Needed, 200 a year: the crank that drives a palletizing robot's forearm through a rod. Datum: shoulder axis, z = 0 at the lower arm's middle, x forward along the forearm.

The lower arm fills z up to 77. A reducer's output seats at z 114 (pilot 245, twelve M16 on radius 104, a 10 mm dowel at x −76, 7,500 N m peak); its housing, radius 168 and from z 176 on 178, starts at z 128, and a wall at z 196. The reducer's grease leaves by an M10x1 plug in the hub's rim. A 10 mm zeroing pin comes through the wall at radius 210, 266.5°. A 65 mm bearing bore takes a journal from z 39 to 77.

The rod's 30 mm pin stands at x −580, on a face at z 105 looking to the arm. A 60 mm thick, 24 kg weight hangs at x −708 to −876, its outer face at z 144, on eight M12 screws at x −744 and −856, y 18, −64, −146 and −228.

Two 75 mm buffers with M12 studs sit at z 36: at (29, −145) facing 28.5°, and (−203, −63) facing 91.5°. Fixed buffers are struck along 259° at radius 206, z 161, and on y −90 at x −444, z 142.

At the hub only 51 mm lie between arm and housing; at the tail the weight and the rod's eye need that same space. So the plate must step sideways. Sand casting in ductile iron forms the step, the posts and the journal in one piece, on a core under the tail.

The hub's web starts at z 86, 9 mm off the arm, and its rim ends at z 120, 8 mm off the housing. Past the housing's radius the plate, 27 to 28 mm thick, ramps outward between x −240 and −385, and runs on at z 145 to 172; a pad milled at z 144 takes the weight.

At x −300 it is about 160 mm deep, against a moment of 7,500 × 280/580 = 3,600 N m.

An ear under the hub carries the striking tooth and two posts for the buffers. A rib joins the posts back to back, so each braces the other. Left as cast, the posts' 1° draft would have both buffer seats leaning, 0.7 to 2 mm behind their places, and a buffer's plate would bear on one edge. So each post is cast 5 mm proud of its seat. Draft takes up to 2 mm of that, and an end mill from the arm's side takes the rest, square to the studs at the places given. It stops at z 83, past the buffer's edge at z 73.5 and 3 mm short of the web. A thick milled ledge under the tail meets the last buffer. The rod's pin has its own hollow boss.

CAD program (CadQuery, mm):

```python
"""Crank."""

import math
import cadquery as cq

FOREARM_ANGLE = -9.5
CRANK_LENGTH = 580
DRIVE_ROD_PLANE = 82
ELBOW_RANGE = (30, 150)
DRAFT, STOCK, LEAD = 1, 3, 1
EDGE = 0.5
PITCH = {3: 0.5, 4: 0.7, 5: 0.8, 6: 1, 8: 1.25, 10: 1.5, 12: 1.75, 16: 2}
TAP_DRILL = {3: 2.5, 4: 3.3, 5: 4.2, 6: 5, 8: 6.8, 10: 8.5, 12: 10.2, 16: 14}
CLEAR = {3: 3.4, 4: 4.5, 6: 6.6, 8: 9, 10: 11, 12: 13.5, 16: 17.5}
SLIDE = 0.04
FIT = 0.02
CLAMP_HOLE = 10  # the mill holds large castings through these
ZERO_D, ZERO_DEPTH = 10, 12  # H7: each axis is zeroed where a pin goes through its two holes, as drawn
CLOCK_D, CLOCK_L, CLOCK_OUT = 10, 24, 6  # a dowel clocks each reducer's output
GREASE_M, GREASE_PITCH, GREASE_TAPPED, GREASE_LINK_D = 10, 1, 9, 6  # grease goes in on one side of each reducer and out on the other


def step(point, length, angle):
    """The place at that distance and angle from a point."""
    return point[0] + length * math.cos(math.radians(angle)), point[1] + length * math.sin(math.radians(angle))


def circle_of(radius, angles, centre=(0, 0)):
    return [step(centre, radius, a) for a in angles]


def evenly(count, first=0):
    return [first + 360 * k / count for k in range(count)]


ROUND = "round"  # marks a corner of an outline that is a circle about its point


class SHOULDER_GEAR:
    """Cycloidal reducer, RV-320E class, ratio 171, 3136 N m."""

    out_d = 245
    screw_r, screw_angles, screw_m = 104, (-24, -8, 8, 24), 16
    clock = (76, 180)


class EYE_BEARING:
    """Sealed spherical roller bearing BS2-2206-2RS, 30 x 62 x 25."""

    bore = 30


class SUPPORT_BEARING:
    """Sealed spherical roller bearing BS2-2213-2RS C4, 65 x 120 x 38, static rating 216 kN."""

    bore, width = 65, 38


class HARD_BUFFER:
    h = 58  # 910 J take 23 mm and 100 kN; the arm's fall makes that 1340 J, 26 mm and 135 kN


BUFFER_STUD = (12, 18)
BUFFER_TAPPED = 21
OVERRUN = 1.5  # degrees past the range at which a buffer is met


class CRANK_DOWN:
    face, off, way = 259, 0, -1


class CRANK_UP:
    off, r = 90, 444  # the stroke ends at 19.7, with the counterweight 10 over a fork pocket


class STRETCH:  # these two stand on the crank, and the lower arm strikes them;
    buffer = HARD_BUFFER
    face, off, r, z, way = 270, 14, 141, 36, -1
    meets = ELBOW_RANGE[0] - OVERRUN


class FOLD:  # their strokes end at 19 and 158, with the drive rod still free
    buffer = HARD_BUFFER
    face, off, r, z, way = 30, 0, 205, 36, 1
    meets = ELBOW_RANGE[1] + OVERRUN


class CRANK_ZERO:
    r, angle = 210, 257


SPOT = 2  # depth of a spot face
HUB_GREASE_R, HUB_GREASE_Z = 76, 99  # the outlet leads from the dish of each hub to its rim
ARM_HALF = 77
HUB_FACE = 120
HUB_RECESS = 6
HUB_WEB = 30
SUPPORT_Z = ARM_HALF - SUPPORT_BEARING.width  # the shoulder of the crank's support bearing
CRANK_HUB_R, CRANK_IN, CRANK_PLATE, CRANK_T, CRANK_RAMP = 136, 86, 172, 28, (-240, -385)
CRANK_OUTLINE = [(0, 0, 124, ROUND), (-300, 64, 300), (-878, 50, 14), (-878, -252, 14), (-706, -278, 14), (-698, -180, 120), (-630, -88, 80), (-380, -88, 300)]
CRANK_EAR = [(-110, -10, 6), (-236, -10, 10), (-236, -118, 10), (-92, -176, 40), (-48, -238, 8), (8, -242, 8), (56, -182, 8), (84, -90, 6)]
POST_RIB, POST_RIB_END = [(-206, -112, 4), (-6, -166, 4), (0, -142, 4), (-200, -88, 4)], 30
CRANK_DOG_R, CRANK_DOG_T, CRANK_DOG_END, POST_END = (183, 238), 52, 188, -3
POST_STOCK = 5  # the posts are cast so far ahead of their buffers' seats: draft takes up to 2 of it, and the rest is milled off
STRETCH_POST, FOLD_POST = [(108, -POST_STOCK), (180, -POST_STOCK), (180, 50), (108, 50)], [(167, -POST_STOCK), (245, -POST_STOCK), (232, 46), (160, 52)]  # along the buffer's seat, and behind it
CRANK_PAD = (72, 28, 110)  # the ledge that lands on the floor's buffer: long, thick, and its inner edge
CRANK_CLAMPS = [(-185, -30), (-185, 55), (-470, -10)]
WEIGHT_SCREWS = [(x, 18 - 82 * k) for x in (-856, -744) for k in range(4)]
PIN_BOSS_R = 40
HOST_FACE = 23
PIN_DEPTH = 25
PIN_FLOOR = 9


def common_tangent(a, b):
    """Where a line leaves circle a and meets circle b; a radius is positive where the outline turns left."""
    reach, way = math.dist(a[:2], b[:2]), math.atan2(b[1] - a[1], b[0] - a[0])
    way -= math.asin((b[2] - a[2]) / reach)
    return [(c[0] + c[2] * math.sin(way), c[1] - c[2] * math.cos(way)) for c in (a, b)], way


def arcs_of(corners, inset=0):
    """Centre and radius of each arc of an outline. Corners run anticlockwise: (x, y, fillet), or (x, y, radius, ROUND)."""
    posts = [(c[0], c[1], c[2] if ROUND in c else 0) for c in corners]
    ways = [common_tangent(a, b)[1] for a, b in zip(posts, posts[1:] + posts[:1])]
    arcs = []
    for k, corner in enumerate(corners):
        x, y, r = corner[:3]
        if ROUND not in corner:
            turn = (ways[k] - ways[k - 1] + math.pi) % math.tau - math.pi
            r = math.copysign(max(r, inset + 2) if turn > 0 else r, turn)
            x, y = step((x, y), r / math.cos(turn / 2), math.degrees(ways[k - 1] + turn / 2) + 90)
        arcs.append((x, y, r - inset))
    return arcs


def path_of(corners, inset=0):
    """For each arc of an outline: its start, middle and end. Straight lines join them."""
    arcs = arcs_of(corners, inset)
    lines = [common_tangent(a, b) for a, b in zip(arcs, arcs[1:] + arcs[:1])]
    path = []
    for k, (x, y, r) in enumerate(arcs):
        (_, start), before = lines[k - 1]
        (end, _), after = lines[k]
        turn = (after - before) % math.tau if r > 0 else -((before - after) % math.tau)
        path.append((start, step((x, y), r, math.degrees(before + turn / 2) - 90), end))
    return path


def outline(corners, inset=0, plane="XY"):
    """A closed wire of straight lines and tangent arcs."""
    first, *others = path_of(corners, inset)
    wire = cq.Workplane(plane).moveTo(*first[0]).threePointArc(first[1], first[2])
    for start, middle, end in others:
        wire = wire.lineTo(*start).threePointArc(middle, end)
    return wire.close()


def oblong(x0, x1, y0, y1, r):
    return [(x0, y0, r), (x1, y0, r), (x1, y1, r), (x0, y1, r)]


def drafted(corners, z0, z1, edge=0, inset=0, draft=DRAFT):
    """A cast body of that outline at z0, which narrows toward z1; edge rounds its rim there."""
    body = outline(corners, inset).extrude(abs(z1 - z0), taper=draft)
    if edge:
        body = body.faces(">Z").edges().fillet(edge)
    if z1 < z0:
        body = body.mirror("XY")
    return body.translate((0, 0, z0))


def slab(corners, low, high):
    """A straight prism of that outline."""
    return outline(corners).extrude(high - low).translate((0, 0, low))


def turned(*profile):
    """A body of revolution about z from corners (radius, z), or (radius, z, fillet), which run anticlockwise."""
    corners = [p[:2] for p in profile]
    section = cq.Sketch().polygon(corners + corners[:1])
    for r, z, size in [p for p in profile if len(p) > 2]:
        section = section.reset().vertices(cq.selectors.NearestToPointSelector((r, z, 0))).fillet(size)
    return cq.Workplane("XZ").placeSketch(section.reset()).revolve(360, (0, 0, 0), (0, 1, 0))


def disc(d, low, high, points=((0, 0),)):
    """A plain disc at each of the points."""
    return cq.Workplane(origin=(0, 0, low)).pushPoints(list(points)).circle(d / 2).extrude(high - low)


def boss(radius, z0, z1):
    """A round cast boss that narrows down toward z1."""
    top = radius - (z0 - z1) * math.tan(math.radians(DRAFT))
    return turned((0, z1), (top, z1), (radius, z0), (0, z0))


def bored(*steps, lead=LEAD):
    """What a cutter takes for a stepped bore down from z = 0: (diameter, depth), widest first, with a lead-in chamfer."""
    mouth, profile, z = steps[0][0] / 2, [], -lead
    for d, depth in steps:
        profile += [(d / 2, z), (d / 2, -depth)]
        z = -depth
    return turned((0, z), *profile[::-1], (mouth + lead, 0), (mouth + lead, 0.01), (0, 0.01))


def point_of(d):
    """The height of a drill's point of 118 degrees."""
    return d / 2 / math.tan(math.radians(59))


def drilled(d, depth):
    return turned((0, -depth - point_of(d)), (d / 2, -depth), (d / 2, 1), (0, 1))


def drill_depth(m, depth):
    return depth + 2 * PITCH[m]


def tapped(m, depth):
    """A blind metric thread down from z = 0, with the drilled hole under it."""
    core, end = TAP_DRILL[m], drill_depth(m, depth)
    return turned((0, -end - point_of(core)), (core / 2, -end), (core / 2, -depth), (m / 2, -depth), (m / 2, 1), (0, 1))


def facing(tool, point, way):
    """The tool on an upright wall that looks that way; it goes in from the point."""
    return cq.Workplane(obj=tool.val().moved(cq.Plane(point, (0, 0, 1), way).location))


def carrier_screws(gear):
    """Three groups of screws, between the crankshafts."""
    return circle_of(gear.screw_r, [group + a for group in evenly(3, 60) for a in gear.screw_angles])


def clock_place(gear):
    return step((0, 0), *gear.clock)


def grease_way(length):
    """A drilled passage down from z = 0, tapped at its mouth."""
    mouth, way = GREASE_M / 2, (GREASE_M - GREASE_PITCH) / 2
    return turned((0, -length - point_of(2 * way)), (way, -length), (way, -GREASE_TAPPED), (mouth, -GREASE_TAPPED), (mouth, 3), (0, 3))


PIN_SEAT = (EYE_BEARING.bore, PIN_DEPTH + 1)
PIN_SCREW_SEAT = 20
PIN_SPOT = 1.5
PIN_RECESS_R = 21
PIN_RECESS_EDGE = 5
PIN_RECESS_Z = PIN_SEAT[1] + PIN_FLOOR + PIN_SPOT


def pin_seat(spot=PIN_SCREW_SEAT):
    """The bore for a rod pin down from z = 0, with the hole and the seat for its screw."""
    return bored(PIN_SEAT, (CLEAR[12], PIN_RECESS_Z)).union(disc(spot, -PIN_RECESS_Z - PIN_RECESS_EDGE, PIN_SPOT - PIN_RECESS_Z))


def pin_recess(length):
    """The core that hollows a pin's boss of that length from behind."""
    return turned((0, -length - 40), (PIN_RECESS_R - 3, -length - 40), (PIN_RECESS_R + 1, -length), (PIN_RECESS_R, -PIN_RECESS_Z, PIN_RECESS_EDGE), (0, -PIN_RECESS_Z))


def faced(d):
    """The stock that is milled off a round pad."""
    return disc(d, 0, 2 * STOCK)


ELBOW_STOPS = (STRETCH, FOLD)


def zero_place(zero, link_angle=0):
    """The zeroing hole of lower arm or crank, from the shoulder."""
    return step((0, 0), zero.r, zero.angle - link_angle)


def at_face(stop, r, ahead=0, turn=0):
    """A place on a link, from the shoulder: r along its striking face."""
    return step(step((0, 0), r, stop.face + turn), stop.off + stop.way * ahead, stop.face + turn + 90)


def at_seat(stop, r, behind=0):
    """A place on the buffer's host, from the shoulder: r along the buffer's seat."""
    return at_face(stop, r, stop.buffer.h + behind, stop.meets)


def seat_outline(stop, corners):
    return [(*at_seat(stop, *corner), 4) for corner in corners[::stop.way]]


HUB_SEAT = (SHOULDER_GEAR.out_d + SLIDE, HUB_RECESS)
HUB_DISH_R = 88
HUB_DISH_DEPTH = 4


def hub_dish():
    """What the pattern leaves hollow in a hub's face: the reducer's pilot less its stock, and a dish inside the screws."""
    pilot, floor = SHOULDER_GEAR.out_d / 2 - STOCK, HUB_FACE - HUB_RECESS
    return turned((0, floor - HUB_DISH_DEPTH), (HUB_DISH_R - 3, floor - HUB_DISH_DEPTH, 4), (HUB_DISH_R, floor + STOCK),
                  (pilot - 1, floor + STOCK), (pilot, HUB_FACE + 4), (0, HUB_FACE + 4))


CRANK_UNDER, CRANK_PIN_FACE = CRANK_PLATE - CRANK_T, DRIVE_ROD_PLANE + HOST_FACE
SPIGOT_SHOULDER_D = 76
WEIGHT_PAD_X = -700


def at_pin(tool):
    """The tool on the face of the rod pin's boss, which looks down."""
    return tool.rotate((0, 0, 0), (1, 0, 0), 180).translate((-CRANK_LENGTH, 0, CRANK_PIN_FACE))


def crank_casting():
    (near, far), (root, tip), (length, thick, inner) = CRANK_RAMP, CRANK_DOG_R, CRANK_PAD
    web = CRANK_IN + CRANK_T
    side_view = [(200, CRANK_IN + 1, 2), (200, web, 2), (near, web, 80), (far - 20, CRANK_PLATE + 7, 20), (-950, CRANK_PLATE + 7, 2), (-950, CRANK_UNDER - STOCK, 2), (WEIGHT_PAD_X - 6, CRANK_UNDER - STOCK, 6),
                 (WEIGHT_PAD_X + 2, CRANK_UNDER + 1, 6), (far - 10, CRANK_UNDER + 1, 80), (near - 10, CRANK_IN + 1, 80)]
    crank = (
        drafted(CRANK_OUTLINE, CRANK_UNDER, CRANK_PLATE, edge=4)
        .union(drafted(CRANK_OUTLINE, CRANK_UNDER, CRANK_IN))
        .intersect(outline(side_view, plane="XZ").extrude(400, both=True))
    )
    crank = crank.union(turned((0, SUPPORT_Z - STOCK), (SUPPORT_BEARING.bore / 2 + STOCK, SUPPORT_Z - STOCK), (SUPPORT_BEARING.bore / 2 + STOCK, ARM_HALF - STOCK),
                               (SPIGOT_SHOULDER_D / 2, ARM_HALF - STOCK), (SPIGOT_SHOULDER_D / 2, CRANK_IN, 4), (CRANK_HUB_R, CRANK_IN, 4), (CRANK_HUB_R, HUB_FACE + STOCK), (0, HUB_FACE + STOCK)))
    crank = crank.union(slab(CRANK_EAR, CRANK_IN + 1, HUB_FACE - 1))
    dog = [(*at_face(CRANK_DOWN, r, -behind), 4) for r, behind in ((root, 0), (tip, 0), (tip - 6, CRANK_DOG_T), (root, CRANK_DOG_T))]
    crank = crank.union(drafted(dog, HUB_FACE - 2, CRANK_DOG_END))
    for stop, post in zip(ELBOW_STOPS, (STRETCH_POST, FOLD_POST)):
        crank = crank.union(drafted(seat_outline(stop, post), web - 2, POST_END))
    crank = crank.union(drafted(POST_RIB, web - 2, POST_RIB_END, edge=4))
    ledge = oblong(-CRANK_UP.r - length / 2, length / 2 - CRANK_UP.r, -CRANK_UP.off - STOCK, thick - CRANK_UP.off, 8)
    for end in (inner, CRANK_PLATE - 4):
        crank = crank.union(drafted(ledge, CRANK_UNDER, end, edge=6))
    return (
        crank.cut(hub_dish())
        .cut(turned((0, SUPPORT_Z - STOCK), (16, SUPPORT_Z - STOCK), (13, CRANK_IN, 8), (0, CRANK_IN)))
        .union(boss(PIN_BOSS_R, CRANK_UNDER + 2, CRANK_PIN_FACE - STOCK).translate((-CRANK_LENGTH, 0, 0)))
        .cut(at_pin(pin_recess(CRANK_PLATE - CRANK_PIN_FACE)))
    )


crank = crank_casting()

# the hub's face, with the reducer's seat and screws
floor = HUB_FACE - HUB_RECESS
crank = (
    crank.cut(faced(2 * CRANK_HUB_R + 6).translate((0, 0, HUB_FACE)))
    .cut(bored(HUB_SEAT).translate((0, 0, HUB_FACE)))
    .cut(disc(SHOULDER_GEAR.screw_m, floor - HUB_WEB - 1, floor + 1, carrier_screws(SHOULDER_GEAR)))
)

# the hub's dowel and its grease outlet
crank = (
    crank.cut(disc(CLOCK_D, floor + CLOCK_OUT - CLOCK_L, floor + 1, [clock_place(SHOULDER_GEAR)]))
    .cut(drilled(GREASE_LINK_D, floor - HUB_GREASE_Z).translate((HUB_GREASE_R, 0, floor)))
    .cut(facing(grease_way(CRANK_HUB_R - HUB_GREASE_R + 2), (CRANK_HUB_R, 0, HUB_GREASE_Z), (1, 0, 0)))
)

crank = crank.cut(drilled(ZERO_D, ZERO_DEPTH).translate((*zero_place(CRANK_ZERO, FOREARM_ANGLE), CRANK_DOG_END)))

for stop in ELBOW_STOPS:  # the buffers' seats are milled from the arm's side, to just short of the web
    first, last = stop.r - 50, stop.r + 50
    crank = crank.cut(slab(seat_outline(stop, [(first, -4 * STOCK), (last, -4 * STOCK), (last, 0), (first, 0)]), POST_END - 1, CRANK_IN - STOCK))
for stop in ELBOW_STOPS:
    way = step((0, 0), -stop.way, stop.face + stop.meets + 90)
    crank = crank.cut(facing(tapped(BUFFER_STUD[0], BUFFER_TAPPED), (*at_seat(stop, stop.r), stop.z), (*way, 0)))
crank = crank.cut(slab(oblong(-CRANK_UP.r - CRANK_PAD[0], CRANK_PAD[0] - CRANK_UP.r, -CRANK_UP.off - 2 * STOCK, -CRANK_UP.off, 1), 0, CRANK_PLATE))

journal = (SUPPORT_BEARING.bore + FIT) / 2
crank = crank.cut(turned((0, SUPPORT_Z - 10), (70, SUPPORT_Z - 10), (70, ARM_HALF), (journal, ARM_HALF), (journal, SUPPORT_Z + LEAD), (journal - LEAD, SUPPORT_Z), (0, SUPPORT_Z)))

stock = slab(oblong(-900, WEIGHT_PAD_X + 10, -300, 80, 1), CRANK_UNDER - 10, CRANK_UNDER + 2 * EDGE)
crank = crank.cut(stock.cut(drafted(CRANK_OUTLINE, CRANK_UNDER + 3 * EDGE, CRANK_UNDER, inset=-2 * EDGE, draft=45)))  # the counterweight's pad, with its rim broken

crank = crank.cut(at_pin(faced(2 * PIN_BOSS_R + 6))).cut(at_pin(pin_seat()))
crank = (
    crank.copyWorkplane(cq.Workplane(origin=(0, 0, CRANK_PLATE)))
    .pushPoints(WEIGHT_SCREWS)
    .cboreHole(CLEAR[12], 20, SPOT, CRANK_T + 1)
)
crank = crank.cut(disc(CLAMP_HOLE, 0, CRANK_PLATE, CRANK_CLAMPS))

result = crank
```
